A 100 W servo motor stands shaft down in a robot's arm and drives a toothed belt, and it needs a mount that lets a fitter tension that belt by 2 mm either way. Take the motor's axis as datum, with x toward the driven pulley. The motor is 40 mm square, with a 30 mm pilot and holes for four M4 screws on a 46 mm circle, and its 18 mm pulley is already on the shaft. Four cast lugs with M4 threads lie at x = −13.6 and +14.4 mm, y = ±29 mm, in a pocket from x = −29 to +30 mm and 74 mm wide. The belt runs 13 mm below the lugs' faces and pulls with 105 N at peak, on top of its tension. A key can reach the mount only from above or from the −x side. Build 400 a year.

The mount has to slide, hold and be pulled back by hand, all in one flat piece. I cut it by laser from 6.35 mm steel plate, 50 × 70 mm, then tap it and plate it with zinc.

Four slots, 4.5 mm wide with 4 mm between end centres, give the ±2 mm on the lugs' screws. From the −x edge an M3 thread runs into each of the two nearer slots. A set screw in it pushes against the lug's screw and draws the plate away from the driven pulley. It also holds the belt's pull, so the tension doesn't rest on friction alone.

The thickness follows from these edge threads, which keep 1.7 mm of steel above and below. It also gives the motor's M4 screws 6.35 mm of thread. The 30.3 mm bore centres the pilot and passes over the 18 mm pulley.

The part in CadQuery (millimetres):

```python
"""Roll motor plate.

x is counted from the arm's joint, so the motor's axis lies at x = 75.62, y = 0; z = 0 is the underside, which rests on the lugs.
"""

import math
import cadquery as cq

CLEAR = {3: 3.4, 4: 4.5, 5: 5.5, 6: 6.6, 8: 9}


def each_side(xs, y):
    return [(x, side * y) for x in xs for side in (1, -1)]


OUTER_LINK = 275
MOTOR_PILOT = 30
MOTOR_PCD = 46
MOTOR_SCREW = 4
ROLL_BELT = (3, 100, 18, 72)  # pitch, teeth, driver, driven
MOTOR_BELT = (3, 120, 16, 60)


def pitch_radius(pitch, teeth):
    return pitch * teeth / (2 * math.pi)


def centres(pitch, teeth, driver, driven):
    """The distance between the two pulleys at which the belt is taut."""
    r1, r2 = (pitch_radius(pitch, n) for n in (driver, driven))
    span = teeth * pitch / 2
    for _ in range(30):
        a = math.asin((r2 - r1) / span)
        span = (teeth * pitch - math.pi * (r1 + r2) - 2 * a * (r2 - r1)) / (2 * math.cos(a))
    return span


COUNTER_X = round(OUTER_LINK - centres(*ROLL_BELT), 2)
ROLL_MOTOR_X = round(COUNTER_X - centres(*MOTOR_BELT), 2)
LOW_LUG_Y = 29
PLATE_X = (50, 100)
PLATE_HALF = 35
PLATE_SLOTS = (62, 90)
PLATE_BORE = MOTOR_PILOT + 0.3
PLATE_T = 6.35
PLATE_SLIDE = 2

jack = PLATE_SLOTS[0] - PLATE_SLIDE - PLATE_X[0]

jack_holes = (
    cq.Workplane("YZ", origin=(PLATE_X[0], 0, PLATE_T / 2))
    .pushPoints([(LOW_LUG_Y, 0), (-LOW_LUG_Y, 0)])
    .circle(3 / 2)
    .extrude(jack)
)

result = (
    cq.Workplane("XY", origin=(sum(PLATE_X) / 2, 0, 0))
    .box(PLATE_X[1] - PLATE_X[0], 2 * PLATE_HALF, PLATE_T, centered=(True, True, False))
    .edges("|Z")
    .fillet(2)
    .faces(">Z")
    .workplane(origin=(ROLL_MOTOR_X, 0, 0))
    .hole(PLATE_BORE)
    .polarArray(MOTOR_PCD / 2, 45, 360, 4)
    .hole(MOTOR_SCREW)
    .faces(">Z")
    .workplane(origin=(0, 0, 0))
    .pushPoints(each_side(PLATE_SLOTS, LOW_LUG_Y))
    .slot2D(2 * PLATE_SLIDE + CLEAR[4], CLEAR[4])
    .cutThruAll()
    .cut(jack_holes)
)
```
